- One of four supports that hold a removable V-belt guard, about 5 kg, on a conveyor's frame.
- Datum: the frame's mounting face, upright and tapped M6. The guard lies outboard of it.
- Guard: its underside, 1.5 mm sheet, starts 3 mm outboard of the datum and is 65 mm deep with the face. This part is fixed to it.
- The M6 hole's axis lies 18.9 mm below that underside, measured square to it.
- The bolt goes in from the outboard side and must be reachable with the guard in place.
- Load: weight and shaking. For a foot on the guard, allow 300 N downward at half its depth, 35.5 mm from the datum, all on this support.
- Outdoors, with dust and light rain.
- 300 a year.

An angle does this job: one leg lies under the guard, and the other hangs down against the frame with the bolt through it. The bolt is then below the guard, in the open, and a socket reaches it from the side.

The long leg is 58 mm, so it laps the guard by 55 mm and leaves good length for weld. The short leg is 30 mm, which leaves 7.6 mm of steel beyond the hole. The hole is 7 mm for an M6 bolt, as a welded guard never meets all its tapped holes exactly.

A foot on the guard bends the short leg. The lever to its middle is 33.5 mm: 300 N × 33.5 mm = 10 N m. Across the hole, (25 − 7) × 4² / 6 = 48 mm³ gives 210 MPa. S235 would be close to yield, so the tab is S355.

It is laser-cut from 4 mm plate, 25 mm wide, and folded once with a 4 mm inside radius. That needs no special tool.

CAD program (CadQuery, mm):

```python
"""Hanger tab, drawn upside down: x = 0 is the frame's mounting face, z = 0 the guard's underside, and z points down as fitted."""

import math
import cadquery as cq

CHORD_H, CHORD_W = 80, 40
CHORD_IN = 322  # the frame's inner side, from the conveyor's middle
CHORD_OUT = CHORD_IN + CHORD_W
HANGER_YS = (1465, 1890)
RIGHT_GUARD = ((882, 108), 172, (66, 154, 171, 232), (1728, -215), (1803, -122))
GUARD_X = 375  # the guard's open edge, from the conveyor's middle
TAB_W, TAB_T, TAB_LAP, TAB_EAR, TAB_HOLE = 25, 4, 55, 11, 7
STAND_T = 10
STAND_HOLE_Z = 68


def sin(angle):
    return math.sin(math.radians(angle))


def cos(angle):
    return math.cos(math.radians(angle))


def heading(start, end):
    return math.degrees(math.atan2(end[1] - start[1], end[0] - start[0]))


def polar(centre, radius, angle):
    return (centre[0] + radius * cos(angle), centre[1] + radius * sin(angle))


def guard_corners(guard):
    """Lower end of the nose, lower and upper corner of the small end, upper end of the nose."""
    centre, radius, (first, *_, last), lower, upper = guard
    return [polar(centre, radius, last), lower, upper, polar(centre, radius, first)]


def tab_on(guard, upper, wall_x, y, z):
    """A tab that lies on a guard's upper or lower strip and is bolted to the frame at wall_x, y, z."""
    corners = guard_corners(guard)
    start, end = (corners[3], corners[2]) if upper else (corners[1], corners[0])
    slope = heading(start, end)
    rise = (z - start[1]) * cos(slope) - (y - start[0]) * sin(slope)
    reach = GUARD_X + TAB_LAP - wall_x
    return rise, reach


rise, reach = tab_on(RIGHT_GUARD, False, CHORD_OUT + STAND_T, HANGER_YS[0] + STAND_HOLE_Z - CHORD_H / 2, -188)
height = round(rise) + TAB_EAR

tab = (
    cq.Workplane("XZ")
    .polyline([(0, 0), (reach, 0), (reach, TAB_T), (TAB_T, TAB_T), (TAB_T, height), (0, height)])
    .close()
    .extrude(TAB_W / 2, both=True)
    .edges(cq.selectors.NearestToPointSelector((TAB_T, 0, TAB_T)))
    .fillet(TAB_T)
    .edges(cq.selectors.NearestToPointSelector((0, 0, 0)))
    .fillet(2 * TAB_T)
)
hole = cq.Workplane("YZ", origin=(0, 0, rise)).circle(TAB_HOLE / 2).extrude(TAB_T)

result = tab.cut(hole)
```
